Between a servo motor's housing and its rear cover sits this shield, which holds the rear bearing, brake and encoder. Distances run rearward from the housing joint, angles anticlockwise from horizontal, seen from the rear.

- Housing: 58 mm square with a 10 mm groove along each corner, bore 50.01 mm, M3 threads on a 55 mm circle at 62° and every 90°, 2.5 mm dowel at radius 27.5 mm, 197°.
- Bearing: 26 mm outside, from -4 to 4 mm, 37 N radial, 40 N rearward. The brake's 25.97 mm pilot must clamp its outer ring.
- Brake: back face at -6.2 mm, three M3 threads on a 32 mm circle from 10°.
- Encoder plate at 11.5 mm: two M2.5 screws, 41 mm circle, 160° and 340°.
- Cover from 6 mm: bore 48.01 mm, M3 screws on a 55 mm circle at 28° and every 90°.
- Lead carrier in front: two M2 screws, radius 21.7 mm, 50° and 130°.
- A 7 x 3 mm plug passes through near 90°; an M3 earth screw.
- M5 screw keys pass the corners on a 63 mm circle.
- IP54; 10,000 a year.

So many interfaces on two sides suit a die casting in A380, with the seats, joint faces and holes machined afterwards.

The bearing sits in a 26.01 mm bore against a shoulder at 4 mm. The front spigot ends at -6 mm, 0.2 mm short of the brake's back. The three brake screws therefore pull the brake's pilot onto the bearing's outer ring and not onto the shield.

Two turned spigots, 49.97 mm in front and 47.97 mm behind, centre housing and cover, each with an O-ring groove. Pockets in front leave a web of 2.6 mm. Two of the four ribs are about 2 mm wide; those at 50° and 130° are 5.6 mm, because they take the M2 threads.

An arc-shaped window, 4.3 mm wide in front and 4.0 mm behind, with its round ends centred at 76° and 106°, lets the plug through before the leads are fixed. The earth screw has its own machined spot face, which stays bare for contact. The rim follows the housing's grooved square, so the M5 keys pass.

The model, in FreeCAD:

```python
"""Rear shield.

z = 0 is the housing joint, and z runs rearward. Only REAR_BEARING_Z, REAR_BEARING_END and HOUSING_END count from the motor's flange.
"""

import math
import FreeCAD as App
import Part
from FreeCAD import Vector

SQUARE = 58
MOUNT_CIRCLE = 63  # IEC 72 flange: four holes for M5 on the diagonals
MOUNT_ANGLE = 45
GROOVE_R = 5  # corner grooves: the 10 mm that DIN 974 gives an M5 cap screw; coated, they take washers to 9.2
GROOVE_FLANK = 4.4  # their flanks close in to this, as on the housing
RIDGE_R = 2
SEAM = 0.5  # chamfer on the rim's rear edge, at the cover joint
H7 = 0.01  # bearing seat and spigot bore, over nominal
SPIGOT_PLAY = 0.03
LEAD_IN = 0.5
PITCH = {2: 0.4, 2.5: 0.45, 3: 0.5, 4: 0.7}
CLEAR = {2: 2.2, 2.5: 2.7, 3: 3.4, 4: 4.5}
DRILL_POINT = 140
GLAND_DEPTH = 1.2  # squeezes an O-ring cord of 1.5 mm by a fifth
GLAND_W = 2
GLAND_AT = 3.2  # middle of the groove from the joint face
STOCK = 0.6  # on faces that are machined
DRAFT = 1
CORE_DRAFT = 3
CAST_R = 0.5
POCKET_R = 1.2
RIB_T = 2
REAR_BEARING = (10, 26, 8)  # 6000-2RS
REAR_BEARING_Z = 126
REAR_BEARING_END = REAR_BEARING_Z + REAR_BEARING[2]
STATOR_SEAT = 50
HOUSING_END = 130
SPIGOT_L = 6
SPIGOT_WALL = 2.7
REAR_CIRCLE = 55
SHIELD_SCREW_ANGLE = 62
COVER_SCREW_ANGLE = 90 - SHIELD_SCREW_ANGLE
REAR_SINK = (6, 3.2)
DOWEL_ANGLE = 197
DOWEL_HOLES = (2.48, 2.6)  # tight in the housing, free in the shield
SHIELD_T = 6
SHIELD_SHOULDER = REAR_BEARING_END - HOUSING_END
SHIELD_WEB = 5.4  # floor of the pockets
SHIELD_FLOOR = 8
SHIELD_BOSS_D = 31.4
SHIELD_LIP_D = 20
SHIELD_END = 11.5  # face that carries the encoder
COVER_BORE = 48
WINDOW = (18.8, 76, 106, 4.4)  # cable way: radius, from and to angle, width
BOSS_D = 6.6
WIDE_RIB = 5.6  # the two that take screws
EARTH_AT = (17.4, 50)
EARTH_SEAT = (6.6, 0.3)  # spot face, kept bare
EARTH_THREAD = (7.5, 9)  # tapped and drilled depth
BRAKE_CIRCLE = 32
BRAKE_ANGLE = 10
CHANNEL_SCREW_R = 21.7
CHANNEL_THREAD = (6.5, 7.7)  # tapped and drilled depth of the M2 holes
EAR_CIRCLE = 41
EAR_ANGLE = 160


def tan(degrees):
    return math.tan(math.radians(degrees))


def polar(radius, angle):
    return radius * math.cos(math.radians(angle)), radius * math.sin(math.radians(angle))


def heading(x, y):
    return math.degrees(math.atan2(y, x))


def ring_of(diameter, first, count=4):
    return [polar(diameter / 2, first + 360 / count * k) for k in range(count)]


def turned(points):
    """A solid of revolution about Z from its half section (radius, z)."""
    corners = [Vector(r, 0, z) for r, z in points]
    section = Part.Face(Part.makePolygon(corners + corners[:1]))
    return Part.makeSolid(section.revolve(Vector(0, 0, 0), Vector(0, 0, 1), 360))


def drilled_at(place, d, bottom, top):
    return Part.makeCylinder(d / 2, top - bottom, Vector(*place, bottom))


def outline(arcs, z, inset=0):
    """Closed wire through arcs (centre, radius, from and to angle), counterclockwise, with lines across the gaps."""
    points = []
    for (x, y), radius, start, end in arcs:
        r = radius - inset if end > start else radius + inset
        points.append([Vector(x, y, z) + Vector(*polar(r, a), 0) for a in (start, (start + end) / 2, end)])
    edges = []
    last = points[-1][2]
    for first, middle, end in points:
        if (first - last).Length > 1e-6:
            edges.append(Part.LineSegment(last, first).toShape())
        edges.append(Part.Arc(first, middle, end).toShape())
        last = end
    return Part.Wire(edges)


def swung(arcs, angle):
    return [(polar(math.hypot(*c), heading(*c) + angle), r, start + angle, end + angle) for c, r, start, end in arcs]


def tapped_hole(d, thread, drilled):
    """A blind tapped hole that runs from z = 0 toward -z."""
    core = (d - PITCH[d]) / 2
    return turned([(0, 0), (d / 2, 0), (d / 2, -thread), (core, -thread), (core, -drilled), (0, -drilled - core / tan(DRILL_POINT / 2))])


def spigot(d, face, length):
    """Outline of a spigot with its O-ring groove and lead-in, from the joint face outward."""
    way, r = math.copysign(1, length), (d - SPIGOT_PLAY) / 2
    near, far = face + way * (GLAND_AT - GLAND_W / 2), face + way * (GLAND_AT + GLAND_W / 2)
    root = d / 2 - GLAND_DEPTH
    return [(r, face), (r, near), (root, near), (root, far), (r, far), (r, face + length - way * LEAD_IN), (r - LEAD_IN, face + length)]


def cross():
    """The body's section: a square with a groove at each corner."""
    corner = polar(MOUNT_CIRCLE / 2, MOUNT_ANGLE)[0]
    ridge = SQUARE / 2 - RIDGE_R
    drop = GROOVE_FLANK + RIDGE_R
    side = math.sqrt((GROOVE_R + RIDGE_R) ** 2 - drop ** 2)
    low = corner - drop
    lean = heading(-side, drop)
    quarter = [
        ((ridge, low), RIDGE_R, 0, 90),
        ((corner + side, low), RIDGE_R, 90, lean),
        ((corner, corner), GROOVE_R, lean - 180, -90 - lean),
        ((low, corner + side), RIDGE_R, 90 - lean, 0),
        ((low, ridge), RIDGE_R, 0, 90),
    ]
    return [arc for k in range(4) for arc in swung(quarter, 90 * k)]


def cone(d, z, length, lean, place=(0, 0)):
    """A round pad or core that narrows from z over length."""
    return Part.makeCone(d / 2, d / 2 - length * tan(lean), length, Vector(*place, z))


def rib_side(inner, outer, width, boss):
    """Arcs of a pocket along a rib on +x, from the inner ring outward."""
    h = width / 2 + POCKET_R
    near, far = inner / 2 + POCKET_R, outer / 2 - POCKET_R
    if boss:
        at, reach = BRAKE_CIRCLE / 2, BOSS_D / 2 + POCKET_R
        x = (near ** 2 - reach ** 2 + at ** 2) / (2 * at)
        y = math.sqrt(near ** 2 - x ** 2)
        toe = at + math.sqrt(reach ** 2 - h ** 2)
        arcs = [
            ((x, y), POCKET_R, heading(-x, -y), heading(at - x, -y)),
            ((at, 0), BOSS_D / 2, heading(x - at, y), heading(toe - at, h)),
            ((toe, h), POCKET_R, heading(at - toe, -h), -90),
        ]
    else:
        x = math.sqrt(near ** 2 - h ** 2)
        arcs = [((x, h), POCKET_R, heading(-x, -h), -90)]
    x = math.sqrt(far ** 2 - h ** 2)
    return arcs + [((x, h), POCKET_R, -90, heading(x, h))]


def pockets(inner, outer, mouth, floor, ribs):
    """Cores of the pockets in a ring, between its ribs (angle, width, with a boss or not); the sizes hold at the mouth."""
    cores = []
    for (angle, width, boss), (next_angle, next_width, next_boss) in zip(ribs, ribs[1:]):
        out = swung(rib_side(inner, outer, width, boss), angle)
        back = [((x, -y), r, -end, -start) for (x, y), r, start, end in reversed(rib_side(inner, outer, next_width, next_boss))]
        back = swung(back, next_angle)
        plan = [
            *out,
            ((0, 0), outer / 2, out[-1][3], back[0][2]),
            *back,
            ((0, 0), inner / 2, back[-1][3] - 180, out[0][2] + 180),
        ]
        core = Part.makeLoft([outline(plan, mouth), outline(plan, floor, (floor - mouth) * tan(CORE_DRAFT))], True, True)
        cores.append(core.makeFillet(CAST_R, [e for e in core.Edges if abs(e.CenterOfMass.z - floor) < 0.01]))
    return cores


DOWEL_AT = polar(REAR_CIRCLE / 2, DOWEL_ANGLE)
BRAKE_HOLES = ring_of(BRAKE_CIRCLE, BRAKE_ANGLE, 3)
EAR_HOLES = ring_of(EAR_CIRCLE, EAR_ANGLE, 2)
WIDE_RIBS = (EARTH_AT[1], BRAKE_ANGLE + 120)
CHANNEL_HOLES = [polar(CHANNEL_SCREW_R, angle) for angle in WIDE_RIBS]


def rear_recess():
    """Core of the rear recess, with the ears left standing."""
    recess = COVER_BORE / 2 - SPIGOT_WALL
    depth = SHIELD_END + STOCK - SHIELD_FLOOR
    core = cone(2 * recess, SHIELD_FLOOR, depth, -CORE_DRAFT)
    core = core.makeFillet(CAST_R, [e for e in core.Edges if abs(e.CenterOfMass.z - SHIELD_FLOOR) < 0.01])
    for place in EAR_HOLES:
        core = core.cut(cone(BOSS_D - 0.4, SHIELD_FLOOR - 1, depth + 1, CORE_DRAFT, place))
    return core


def cable_window():
    radius, start, end, width = WINDOW
    slot = [
        ((0, 0), radius + width / 2, start, end),
        (polar(radius, end), width / 2, end, end + 180),
        ((0, 0), radius - width / 2, end, start),
        (polar(radius, start), width / 2, start + 180, start + 360),
    ]
    bottom = SHIELD_WEB - 1
    return Part.makeLoft([outline(slot, bottom), outline(slot, SHIELD_FLOOR, (SHIELD_FLOOR - bottom) * tan(CORE_DRAFT))], True, True)


def rear_seat():
    seat = (REAR_BEARING[1] + H7) / 2
    return [(seat + LEAD_IN, -SPIGOT_L), (seat, -SPIGOT_L + LEAD_IN), (seat, SHIELD_SHOULDER), (0, SHIELD_SHOULDER)]


# Plate with its draft and seam chamfer, and a spigot on either side
section = cross()
plate = Part.makeLoft([
    outline(section, 0),
    outline(section, SHIELD_T - SEAM, (SHIELD_T - SEAM) * tan(DRAFT)),
    outline(section, SHIELD_T, SHIELD_T * tan(DRAFT) + SEAM),
], True, True)
front = turned([(0, 0), *spigot(STATOR_SEAT, 0, -SPIGOT_L), (0, -SPIGOT_L)])
rear = turned([(0, SHIELD_T), *spigot(COVER_BORE, SHIELD_T, SHIELD_END - SHIELD_T), (0, SHIELD_END)])
shield = plate.fuse(front).fuse(rear).removeSplitter()

# Cast pockets and openings
ribs = [
    (BRAKE_ANGLE, RIB_T, True),
    (WIDE_RIBS[0], WIDE_RIB, False),
    (WIDE_RIBS[1], WIDE_RIB, True),
    (BRAKE_ANGLE + 240, RIB_T, True),
    (BRAKE_ANGLE + 360, RIB_T, True),
]
cuts = pockets(SHIELD_BOSS_D, STATOR_SEAT - 2 * SPIGOT_WALL, -SPIGOT_L - STOCK, SHIELD_WEB, ribs)
cuts.append(rear_recess())
shoulder = SHIELD_SHOULDER - STOCK
cuts.append(Part.makeCone(SHIELD_LIP_D / 2 + 0.2, SHIELD_LIP_D / 2, SHIELD_FLOOR - shoulder, Vector(0, 0, shoulder)))
cuts.append(cable_window())

# Bearing seat and holes
cuts.append(turned([*rear_seat(), (0, -SPIGOT_L)]))
for place in ring_of(REAR_CIRCLE, SHIELD_SCREW_ANGLE):
    cuts.append(drilled_at(place, CLEAR[3], 0, SHIELD_T))
    cuts.append(drilled_at(place, REAR_SINK[0], SHIELD_T - REAR_SINK[1], SHIELD_T))
for place in ring_of(REAR_CIRCLE, COVER_SCREW_ANGLE):
    cuts.append(drilled_at(place, 3, 0, SHIELD_T))  # M3
cuts.append(drilled_at(DOWEL_AT, DOWEL_HOLES[1], 0, SHIELD_T))
for place in BRAKE_HOLES:
    cuts.append(drilled_at(place, CLEAR[3], -SPIGOT_L, SHIELD_END))
for place in EAR_HOLES:
    cuts.append(drilled_at(place, 2.5, SHIELD_WEB - 1, SHIELD_END))  # M2.5
earth = polar(*EARTH_AT)
cuts.append(drilled_at(earth, EARTH_SEAT[0], SHIELD_FLOOR - EARTH_SEAT[1], SHIELD_FLOOR + EARTH_SEAT[1]))
cuts.append(tapped_hole(3, *EARTH_THREAD).translated(Vector(*earth, SHIELD_FLOOR)))
for place in CHANNEL_HOLES:
    hole = tapped_hole(2, *CHANNEL_THREAD).rotated(Vector(0, 0, 0), Vector(1, 0, 0), 180)
    cuts.append(hole.translated(Vector(*place, -SPIGOT_L)))

for tool in cuts:
    shield = shield.cut(tool)

result = shield.removeSplitter()
Part.show(result)
```
